An antenna pole on a vehicle screws into a round foot and must not work loose. Your part locks it there. The pole has an M20 x 1.5 thread over its lowest 36 mm, and 20 mm of that is in the foot. The foot's top is flat; four sunk screw heads begin 21 mm from the axis and must stay reachable.

A cane can push the antenna sideways with 200 N, 329 mm above the foot's top. Rain, mud and constant shaking. Pole and foot are aluminium, and the threads are set in sealant. Fitters carry ordinary spanners. 100 a year.

A lock nut jammed against the foot takes up the play in the pole's thread, which is what would let it rock loose. The cane's push makes 200 x 0.329 = 66 N m at the foot. The nut's face is a ring from 10 to 17.8 mm from the axis, so it stays closed all round if the nut is tightened to more than 4 x 66 x 0.0178 / (0.0178² + 0.010²) = 11.3 kN. With the usual friction factor of 0.2 that takes 0.2 x 11.3 x 20 = 45 N m on the spanner.

It is 36 mm across flats. Its corners then reach 20.8 mm and just leave the screw heads free; the next spanner size would cover them. The height is 14 mm of the 16 mm of thread that is left over the foot, which gives nine turns.

6061-T6 matches its neighbours, so wet joints don't corrode as they would with steel. The blank is sawn, its six flats are milled, and the lathe faces, bores and threads it and bevels the corners at 30°.

CAD program (build123d, mm):

```python
"""Mast nut."""

from math import radians, tan
from build123d import *

NUT_FLATS, NUT_H = 36, 14
MAST_D = 20


def half_section(*points):
    with BuildSketch(Plane.XZ) as section:
        Polygon(*points, align=None)
    return section.sketch


def hexagon(flats, z=0):
    with BuildSketch(Plane.XY.offset(z)) as shape:
        RegularPolygon(flats / 2, 6, major_radius=False)
    return shape.sketch


def crowned(flats, z0, z1):
    """The turned body that bevels a hexagon's corners at 30 degrees."""
    inner, outer = flats / 2 - 0.2, flats * 0.6
    drop = (outer - inner) * tan(radians(30))
    return half_section((0, z0), (inner, z0), (outer, z0 + drop), (outer, z1 - drop), (inner, z1), (0, z1))


with BuildPart() as nut:
    extrude(hexagon(NUT_FLATS), NUT_H)
    revolve(crowned(NUT_FLATS, 0, NUT_H), Axis.Z, mode=Mode.INTERSECT)
    Hole(MAST_D / 2)

result = nut.part
```
